Design the body of a 2 kW servo motor, which holds the wound stator between two end shields 133 mm apart and sheds about 160 W. Measured from its front face and the shaft axis, each end takes a 90 mm spigot, 5 mm long, and four M5 screws at (45.5, 28) and its quarter turns; the rear also takes a 3 mm dowel at (28, 45.5). The steel stator is 88.92 mm across and lies from 27 to 107.85, with 86 mm winding heads and a 5 x 12 mm key on top at 101.5 that carries 19.1 N m. A 40 mm square terminal box sits on top, 50 above the axis, centred at 112, with two M4 screws 11.5 either side and an M4 earth screw between; three 2 mm leads rise 10 behind its centre. M8 mounting screws on a 115 mm circle must stay reachable, within a 100 mm square. IP65; 20,000 a year.

The section is the same from end to end, so I extrude it in 6063-T6, which conducts heat well and needs no draft. The four screw channels come out of the die at 4.2 mm and only need tapping, 14 mm deep at each end.

The corners are relieved at R7.5 round the mounting screws, which clears a 13 mm M8 head by 1 mm. The sides are grooved, and at least 3.6 mm of wall stays over the spigot bores. The top is flat for the terminal box.

The housing can't shed the 160 W by itself. Its outside is about 0.055 m², which at 12 W/m²K and 60 K above still air gives off 40 W. Deeper grooves can't cure that, as 160 W would take 0.22 m², four times the outside. The other 120 W must flow through the end shields, mostly into the machine, so the motor keeps its rating only on a metal mount that takes this heat, such as an aluminium plate of 300 x 300 x 12 mm. I'm having that plate written beside the rating in the motor's data sheet, with a note that a smaller mount, or one that insulates, calls for less torque.

The bore steps from 87 to 89 mm at 27, and that shoulder sets the stator's place. The 0.08 mm of play round the core is for epoxy cured at 120 °C: aluminium shrinks more than steel, so the housing grips at every lower temperature. A slot in the roof holds the key, and a 12 x 9 mm window passes the leads. Both open under the terminal box, so its gasket seals them.

The model, in CadQuery:

```python
"""Housing. z runs from its front face to the rear, and y is up.

PEDESTAL_AT (the terminal box) and STATOR_KEY_AT count from the motor's mounting face, which lies FLANGE_T ahead of the housing's front face.
"""

from math import atan2, cos, degrees, hypot, radians, sin, tan
import cadquery as cq

PITCH = {2: 0.4, 2.5: 0.45, 3: 0.5, 4: 0.7, 5: 0.8}
LEAD = 0.5  # lead-in chamfers
FRAME = 100
FLANGE_T = 12
BOLT_CIRCLE = 115
TIE_OUT = 45.5
TIE_ASIDE = 28
SPIGOT_D = 90
SPIGOT_L = 5
DOWEL_D = 3
DOWEL_L = 10
DOWEL_OUT = 4
HOUSING_L, RELIEF_R, RAIL_R, RIB_R = 133, 7.5, 3, 0.6
GROOVES = [(7.5, 12.5, 2), (14.5, 20, 3.5)]  # from, to and depth, each side of the middle land
TIE_GROOVE = (22, 24.5, 2.2)  # a third one beside the screw channel
HOUSING_BORE, STACK_SHOULDER, TIE_THREAD = 87, 27, 14
STATOR_KEY_W = 5
STATOR_KEY_L = 12
STATOR_KEY_AT = 113.5
WINDOW_W, WINDOW_L, WINDOW_BEHIND = 12, 9, 10  # from the pedestal's centre
PEDESTAL_AT = 124
PEDESTAL_SCREWS = 23
STATOR_D = 89


def polar(radius, angle):
    return radius * cos(radians(angle)), radius * sin(radians(angle))


def rotated(point, angle):
    return polar(hypot(*point), degrees(atan2(point[1], point[0])) + angle)


HALF = FRAME / 2
BOLT_XY = polar(BOLT_CIRCLE / 2, 45)[0]
RAIL = BOLT_XY - RELIEF_R
TIES = [rotated((TIE_OUT, TIE_ASIDE), 90 * k) for k in range(4)]
DOWEL = (TIE_ASIDE, TIE_OUT)
PEDESTAL_HOLES = [(side * PEDESTAL_SCREWS / 2, 0) for side in (1, -1)]
EARTH = (0, 0)
HOUSING_FRONT_BORE = [(SPIGOT_D / 2 + LEAD, 0), (SPIGOT_D / 2, 2 * LEAD), (SPIGOT_D / 2, SPIGOT_L + LEAD), (HOUSING_BORE / 2 - LEAD, SPIGOT_L + LEAD + 2)]
HOUSING_REAR_BORE = [(SPIGOT_D / 2 + LEAD, HOUSING_L), (SPIGOT_D / 2, HOUSING_L - 2 * LEAD), (SPIGOT_D / 2, HOUSING_L - SPIGOT_L - LEAD),
                     (STATOR_D / 2, HOUSING_L - SPIGOT_L - 3 * LEAD), (STATOR_D / 2, STACK_SHOULDER), (HOUSING_BORE / 2 - LEAD, STACK_SHOULDER)]


def outline(points):
    """A closed wire through (u, v, corner radius)."""
    wire = cq.Wire.makePolygon([cq.Vector(u, v, 0) for u, v, _ in points], close=True)
    for radius in sorted({r for _, _, r in points}):
        corners = wire.Vertices()
        wire = wire.fillet2D(radius, [min(corners, key=lambda c: hypot(c.X - u, c.Y - v)) for u, v, r in points if r == radius])
    return wire


def turned(points, origin=(0, 0, 0)):
    """A section of (radius, z) points, revolved about the upright axis through the origin."""
    return cq.Workplane("XZ", origin=origin).polyline(points).close().revolve(360, (0, 0, 0), (0, 1, 0))


def bored_out(contour):
    """What a boring cut removes: all between the contour and the axis."""
    return turned([*contour, (0, contour[-1][1]), (0, contour[0][1])])


def drilled(diameter, depth, origin):
    """A blind hole with the drill's point, down from the origin."""
    return turned([(0, 0), (diameter / 2, 0), (diameter / 2, -depth), (0, -depth - diameter / 2 / tan(radians(59)))], origin)


def cross_outline():
    """The body's square with its four corners relieved for the mounting bolts."""
    corner = [(HALF, RAIL, RAIL_R), (RAIL, RAIL, RELIEF_R), (RAIL, HALF, RAIL_R)]
    return [(*rotated((u, v), 90 * k), r) for k in range(4) for u, v, r in corner]


def housing_outline():
    """The outline of the extruded section: the cross, grooved on both sides."""
    cuts = [(-b, -a, depth) for a, b, depth in reversed(GROOVES)] + GROOVES + [TIE_GROOVE]
    side = [(HALF - deep, v, RIB_R) for a, b, depth in cuts for deep, v in ((0, a), (depth, a), (depth, b), (0, b))]
    half = side + cross_outline()[:6]
    return outline(half + [(-u, -v, r) for u, v, r in half])


# the extrusion, with its bore and four screw channels
housing = (
    cq.Workplane("XY")
    .add(housing_outline())
    .toPending()
    .pushPoints([(0, 0)])
    .circle(HOUSING_BORE / 2)
    .pushPoints(TIES)
    .circle((5 - PITCH[5]) / 2)
    .extrude(HOUSING_L)
)
housing = housing.cut(bored_out(HOUSING_FRONT_BORE)).cut(bored_out(HOUSING_REAR_BORE))

for z in (0, HOUSING_L - TIE_THREAD):
    housing = housing.cut(cq.Workplane("XY", origin=(0, 0, z)).pushPoints(TIES).circle(5 / 2).extrude(TIE_THREAD))

housing = housing.cut(drilled(DOWEL_D, DOWEL_L - DOWEL_OUT + 1, (*DOWEL, HOUSING_L)))

# lead window, slot for the stator's key, pedestal screws and earth screw
roof = cq.Plane(origin=(0, HALF, PEDESTAL_AT - FLANGE_T), xDir=(1, 0, 0), normal=(0, 1, 0))
roof_openings = (
    cq.Workplane(roof)
    .pushPoints([(0, -WINDOW_BEHIND)])
    .slot2D(WINDOW_W, WINDOW_L)
    .pushPoints([(0, PEDESTAL_AT - STATOR_KEY_AT)])
    .slot2D(STATOR_KEY_L, STATOR_KEY_W, 90)
    .pushPoints([*PEDESTAL_HOLES, EARTH])
    .circle(4 / 2)
    .extrude(-10)
)
housing = housing.cut(roof_openings)

result = housing
```
